One crossed roller bearing carries a rotary table's spindle. This ring holds its outer ring in the housing and carries the front oil seal.

Stations run forward from the housing's front face, on the spindle axis.

- Bearing: outside 260, race at 230, its face nominally at 0. By its width tolerance it may lie slightly deeper.
- Housing: the seat's mouth opens to 263; twelve M8 threads lie on 290, from 15°.
- Seal: 215 × 240 × 12, at 2 to 14, on the turning spindle flange.
- Faceplate, turning: its back stands at 12 outside diameter 272, and at 16 inside it. Outside diameter 320.
- Axial pull on the bearing: 29.4 kN, an estimate still to be tested.
- Gear oil inside; coolant and chips outside.
- Make 50 a year.

The ring must press on the bearing, not on the housing. A foot from 240 to 259 touches the outer ring, and the flange round it stands back 0.2. Without that gap, a bearing at the narrow end of its tolerance would stay loose with the screws tight.

All faces are round, so it is turned from C45 and drilled.

An O-ring, 265 × 2, bridges the gap in a face groove. The groove starts at 264.5, just outside the seat's 263 mouth, and squeezes the cord by 0.4.

The flange is 9.8 thick and the faceplate turns 2 mm in front of it, so the twelve M8 screws are countersunk. Each takes 29.4 / 12 = 2.45 kN, or 67 MPa on 36.6 mm².

Near the bore a nose of 268 reaches forward to 14.5. This gives the 12 mm seal its full seat. The nose also stands inside the faceplate's 272 recess, so coolant must turn a corner before it reaches the lip.

CAD program (FreeCAD, mm):

```python
"""Bearing retainer.

Z = 0 is the housing's front face. Z runs back into the housing, so stations forward of that face are negative here.
"""

import FreeCAD as App
import Part
from FreeCAD import Vector
from math import cos, radians, sin

PZ = Vector(0, 0, 1)


def circle_of(count, diameter, z, start=0.0):
    """Evenly spaced places on a bolt circle about Z."""
    angles = [radians(start + 360 * k / count) for k in range(count)]
    return [Vector(diameter / 2 * cos(a), diameter / 2 * sin(a), z) for a in angles]


CLEARANCE = {3: 3.4, 4: 4.5, 5: 5.5, 6: 6.6, 8: 9, 10: 11, 12: 13.5, 16: 17.5}
GLAND_DEPTH = 0.8
GLAND_WIDTH = 4 / 3
RETAINER_GAP = 0.2
FLANGE_D = 215
BEARING_OD = 260
FRONT_SEAL, FRONT_SEAL_AT = (FLANGE_D, 240, 12), -14
RETAINER_D, RETAINER_NOSE_D, RETAINER_T, RETAINER_ORING = 316, 268, 10, (265, 2)
RETAINER_GROOVE = (RETAINER_ORING[0] - 0.5, RETAINER_ORING[0] - 0.5 + 2 * GLAND_WIDTH * RETAINER_ORING[1], -GLAND_DEPTH * RETAINER_ORING[1], 0)
RETAINER_SCREWS = circle_of(12, 290, -RETAINER_T, 15)


def half_section(*corners):
    """Half the section of a turned piece, from corners (diameter, z) or (diameter, z, chamfer)."""
    points = [Vector(c[0] / 2, 0, c[1]) for c in corners]
    outline = []
    for i, (corner, p) in enumerate(zip(corners, points)):
        if len(corner) == 3:
            for neighbour in (points[i - 1], points[(i + 1) % len(points)]):
                outline.append(p + (neighbour - p).normalize() * corner[2])
        else:
            outline.append(p)
    return Part.Face(Part.makePolygon(outline + outline[:1]))


def turned(section):
    return section.revolve(Vector(0, 0, 0), PZ, 360)


def countersunk(places, way, d, through):
    r, sink_r = CLEARANCE[d] / 2, 1.12 * d
    tools = []
    for p in places:
        tools.append(Part.makeCylinder(r, through, p, way))
        # 90 degree countersink
        tools.append(Part.makeCone(sink_r, r, sink_r - r, p, way))
    return tools


def groove(d0, d1, start, end):
    return turned(half_section((d0, start), (d1, start), (d1, end), (d0, end)))


def retainer_section():
    bore, nose = FRONT_SEAL[1], FRONT_SEAL_AT - 0.5
    return half_section((bore, nose, 0.5), (RETAINER_NOSE_D, nose, 0.5), (RETAINER_NOSE_D, -RETAINER_T), (RETAINER_D, -RETAINER_T, 1.5),
                        (RETAINER_D, -RETAINER_GAP), (BEARING_OD - 1, -RETAINER_GAP), (BEARING_OD - 1, 0), (bore, 0))


ring = turned(retainer_section())
ring = ring.cut(groove(*RETAINER_GROOVE))
ring = ring.cut(countersunk(RETAINER_SCREWS, PZ, 8, RETAINER_T))

result = ring.removeSplitter()
Part.show(result)
```
